The floor of a drone's body carries the batteries and electronics above and a capsule launcher below. Datum: body centre, nose -x, right +y; mm.

- Frame spacers, M3: (±208, ±29). Bay posts, M3: (±95, ±69).
- Wall tabs, 12 × 2: (±118, ±49), (±184, ±49).
- End plates: outer faces at x = ±225.
- Electronics trays, M3 from above: (±130, ±12), (±196, ±12).
- Launcher saddle, M4 from below: (-94, ±27), (-150, ±27). Its recoil tongue, 16 × 44, is centred at (-112, 0) and pushes aft.
- Launcher collar, M3: (111, ±18).
- Pack stops, M3: (-77.5, -54), (-77.5, -34), (97.5, -18), (97.5, 2).
- Pack gate, M3: (±80, 69).
- Pack straps, 20 × 1.2: (±45, ±62.6).
- Valve lead in an 8 mm grommet: (156, 42).
- Loads: packs 60 N; recoil 0.8 kN, 47 below the underside.
- Five a year.

Nearly every feature here is a hole for a neighbour, so the part is a flat 2 mm sheet of phenolic laminate, routed in one setting. It is 450 × 106 mm, widened to 148 mm over the middle 200 mm for the posts, gate and straps.

The tongue's slot is 0.6 mm longer and wider than the tongue, with all the lengthwise play at the front. The tongue therefore bears on the rear edge at once and the bolts are spared the push. Tray and saddle holes are sized for pressed nuts, 4.2 and 5.4 mm, so each is tightened from one side. Strap slots are 3.5 mm wide for easy threading.

The recoil is not carried. It makes 0.8 kN × 48 mm = 38 N m about the mid-plane. Half of that over 71 mm³ is about 270 MPa, far beyond this laminate. Phenolic keeps the part cheap and insulating for flight without shots; firing needs the same outline in woven carbon sheet.

CAD program (CadQuery, mm):

```python
"""Lower deck."""

import cadquery as cq

BOTH = (-1, 1)
M3_CLEAR = 3.2
PRESS_NUT_HOLE = 4.2
M4_NUT_HOLE = 5.4
PLATE = 2
PRINT_PLAY = 0.3
ROTOR_X = 208
DECK_L, DECK_W, BAY_L, BAY_W = 450, 106, 200, 148
SPACER_Y = 29
POST_X = 95
POST_Y = 69
WALL_Y = 49
WALL_TABS = (118, 184)
TAB_L = 12
TAB_PLAY = 0.2
GATE_SCREW_X = 80
BATTERY = (165, 62, 50)
STRAP_X = 45
STRAP_W = 20
STRAP_T = 1.2
STRAP_SLOT = 3.5
BATTERY_X, BATTERY_Y = 10, BATTERY[1] / 2  # the packs lie aft, against the launcher's weight
STRAP_Y = BATTERY_Y + BATTERY[1] / 2
PACK_ROOM = BATTERY[0] + 1
STOP_SIZE = (9, 32, 12)
STOP_PITCH = 20
STOPS_AT = [(BATTERY_X + end * (PACK_ROOM + STOP_SIZE[0]) / 2, y) for end, y in ((-1, -44), (1, -8))]
TRAY_SCREW_X = (130, 196)
TRAY_SCREW_Y = 12
CLAMP_X = -122
TONGUE_X = -112
TONGUE = (16, 44)
SADDLE_BOLTS = (28, 27)
REAR_CLAMP_X = 111
COLLAR_SCREW_Y = 18


def four(x, y):
    return [(a * x, b * y) for a in BOTH for b in BOTH]


SPACERS_AT = four(ROTOR_X, SPACER_Y)
POSTS_AT = four(POST_X, POST_Y)
STOP_HOLES = [(0, s * STOP_PITCH / 2) for s in BOTH]
STOP_SCREWS = [(x, y + v) for x, y in STOPS_AT for _, v in STOP_HOLES]
SADDLE_SCREWS = [(CLAMP_X + x, y) for x, y in four(*SADDLE_BOLTS)]
COLLAR_SCREWS = [(REAR_CLAMP_X, s * COLLAR_SCREW_Y) for s in BOTH]
GATE_SCREWS = [(s * GATE_SCREW_X, POST_Y) for s in BOTH]
TRAY_SCREWS = [at for x in TRAY_SCREW_X for at in four(x, TRAY_SCREW_Y)]


def deck_plate():
    """The outline, the holes for the frame spacers and bay posts, and the slots for the walls' tabs."""
    bay = cq.Workplane("XY").rect(BAY_L, BAY_W).extrude(PLATE)
    return (
        cq.Workplane("XY")
        .rect(DECK_L, DECK_W)
        .extrude(PLATE)
        .union(bay)
        .edges("|Z")
        .fillet(4)
        .faces(">Z")
        .workplane(origin=(0, 0, PLATE))
        .pushPoints(SPACERS_AT + POSTS_AT)
        .hole(M3_CLEAR)
        .pushPoints([at for x in WALL_TABS for at in four(x, WALL_Y)])
        .slot2D(TAB_L + PLATE + TAB_PLAY, PLATE + TAB_PLAY)
        .cutThruAll()
    )


COIL_LEAD_AT = (156, 42)

tongue_hole = (
    cq.Workplane("XY")
    .center(TONGUE_X - PRINT_PLAY, 0)
    .rect(TONGUE[0] + 2 * PRINT_PLAY, TONGUE[1] + 2 * PRINT_PLAY)
    .extrude(PLATE)
    .edges("|Z")
    .fillet(3.5)
)

deck = (
    deck_plate()
    .cut(tongue_hole)
    .faces(">Z")
    .workplane(origin=(0, 0, PLATE))
    .pushPoints(COLLAR_SCREWS + STOP_SCREWS + GATE_SCREWS)
    .hole(M3_CLEAR)
    .pushPoints(TRAY_SCREWS)
    .hole(PRESS_NUT_HOLE)
    .pushPoints(SADDLE_SCREWS)
    .hole(M4_NUT_HOLE)
    .pushPoints([COIL_LEAD_AT])
    .hole(8)
    .pushPoints(four(STRAP_X, STRAP_Y + STRAP_T / 2))
    .slot2D(STRAP_W + STRAP_SLOT, STRAP_SLOT)  # strap slots
    .cutThruAll()
)

result = deck
```
